A servo's second reduction gear turns on a 1 mm pin that stands on a nylon bridge, because the motor is in the way below. Heights are in mm from the top of the bridge, where the gear rests.

The bridge is 5.9 in diameter up to -0.7, then 3.2 up to 0. All mating gears turn on one axis 7.5 away:
- a 12-tooth driver, module 0.25, shift +0.4, from -2.1 to 0.85;
- the driver's own wheel, 12.34 across, with its top at -2.1;
- a 40-tooth driven wheel, module 0.3, shift -0.4, 12.38 across, from 1.05 to 2.65.

Pressure angle 20°. The case walls leave a radius of 6.5, and a seat closes the space at 3.25. About 0.05 N m passes at stall. The gear is fitted from above and runs in grease. Make 100,000 a year.

A flat gear standing on the bridge would put its 1 mm wheel at 0.1 to 1.1, past the top of its driver at 0.85 and into the driven wheel at 1.05. So the wheel drops round the bridge instead, from -1.7 to -0.7, and a dome joins it to the pinion above.

The dome is 7.8 mm outside and 6.4 mm inside, 0.25 mm clear of the bridge all round. Its 0.6 mm roof ends 0.35 mm below the driven wheel.

The driver calls for 48 teeth of module 0.25, 12.34 mm across, which fits the 6.5 mm radius. The pinion has 10 teeth of module 0.3, shifted +0.4 for stronger roots, with a chamfered top so that the next wheel drops into mesh.

A hob would have no room to run out where the pinion meets the dome, so the gear is metal injection moulded in 42CrMo4, reamed and hardened. The bore is 1.02 mm. Proud 2 mm hubs take the thrust, and 0.2 mm of float remains under the seat.

The part in CadQuery (millimetres):

```python
"""Second gear. Its dome reaches down round the bridge, so that the wheel lies just above the first wheel; the hub stands on z = 0."""

from math import acos, cos, hypot, pi, radians, sin, sqrt, tan
import cadquery as cq

edge_r = 0.2
lead_in = 0.3
edge_break = 0.1


class Gear:
    def __init__(self, module, teeth, shift, tip_d, root_d, backlash):
        self.module = module
        self.teeth = teeth
        self.shift = shift
        self.tip_d = tip_d
        self.root_d = root_d
        self.backlash = backlash


pressure_angle, root_round = 20, 0.55  # the root's round rises by this share of the module, or to the base circle
second_wheel = Gear(0.25, 48, -0.4, 12.34, 11.08, 0.075)
second_pinion = Gear(0.3, 10, 0.4, 3.84, 2.38, 0)


def pitch_r(gear):
    return gear.module * gear.teeth / 2


def base_r(gear):
    return pitch_r(gear) * cos(radians(pressure_angle))


def tip_r(gear):
    return gear.tip_d / 2


def root_r(gear):
    return gear.root_d / 2


hub_proud = 0.1
second_z, second_h, second_wheel_z, second_wheel_t = 21, 3.05, 19.3, 1
dome_d, dome_room_d, dome_t = 7.8, 6.4, 0.6
outer_pin_d, outer_pin_hub_d = 1, 2
gear_play = 0.02


def polar(r, angle):
    return r * cos(angle), r * sin(angle)


def round_feature(*corners):
    """A round feature about the z axis, from (radius, height) pairs."""
    profile = [(0, corners[0][1]), *corners, (0, corners[-1][1])]
    return cq.Workplane("XZ").polyline(profile).close().revolve(360, (0, 0), (0, 1))


def half_tooth(gear, r):
    """Half the angle that an involute tooth spans at radius r."""
    a, b = radians(pressure_angle), acos(min(1, base_r(gear) / r))
    thickness = gear.module * (pi / 2 + 2 * gear.shift * tan(a)) - gear.backlash
    return thickness / (2 * pitch_r(gear)) + tan(a) - a - tan(b) + b


def teeth_outline(gear, z=0.0):
    """Involute flanks, tip lands and round roots; the first tooth is on +x."""
    pitch, base, steps = 2 * pi / gear.teeth, base_r(gear), 6
    foot = max(base, root_r(gear) + root_round * gear.module)
    first, last = (sqrt(r * r - base * base) for r in (foot, tip_r(gear)))
    radii = [hypot(base, first + (last - first) * (n / steps) ** 0.7) for n in range(steps + 1)]
    outline = cq.Workplane("XY", origin=(0, 0, z)).moveTo(*polar(foot, -half_tooth(gear, foot)))
    for k in range(gear.teeth):
        rising, falling = ([polar(r, k * pitch + side * half_tooth(gear, r)) for r in radii] for side in (-1, 1))
        land = polar(tip_r(gear), k * pitch)
        root = polar(root_r(gear), (k + 0.5) * pitch)
        next_foot = polar(foot, (k + 1) * pitch - half_tooth(gear, foot))
        outline = (
            outline.spline(rising[1:], includeCurrent=True)
            .threePointArc(land, falling[-1])
            .spline(falling[-2::-1], includeCurrent=True)
            .threePointArc(root, next_foot)
        )
    return outline.close()


def pinion(gear, z0, z1):
    """Teeth between two heights, chamfered on top, where the mating wheel comes down into mesh."""
    r, c = tip_r(gear), gear.module / 2
    blank = round_feature((r + c, z0), (r + c, z1 - 2 * c), (r - c, z1))
    return teeth_outline(gear, z0).extrude(z1 - z0).intersect(blank)


def bore(d, height):
    r = d / 2
    return round_feature((r + edge_break, 0), (r, edge_break), (r, height - edge_break), (r + edge_break, height))


under, top = second_wheel_z - second_z, hub_proud + dome_t
dome = cq.Workplane("XY", origin=(0, 0, under)).circle(dome_d / 2).extrude(top - under)
dome_room = cq.Workplane("XY", origin=(0, 0, under)).circle(dome_room_d / 2).extrude(hub_proud - under)
hub = cq.Workplane("XY").circle(outer_pin_hub_d / 2).extrude(second_h)

gear = (
    teeth_outline(second_wheel, under)
    .extrude(second_wheel_t)
    .union(dome)
    .faces(">Z")
    .edges()
    .fillet(lead_in)
    .cut(dome_room)
)
gear = gear.edges().filter(lambda e: abs(e.Center().z - hub_proud) < 1e-3).fillet(edge_r)
gear = (
    gear.union(hub)
    .union(pinion(second_pinion, top, second_h - hub_proud))
    .cut(bore(outer_pin_d + gear_play, second_h))
)

result = gear
```
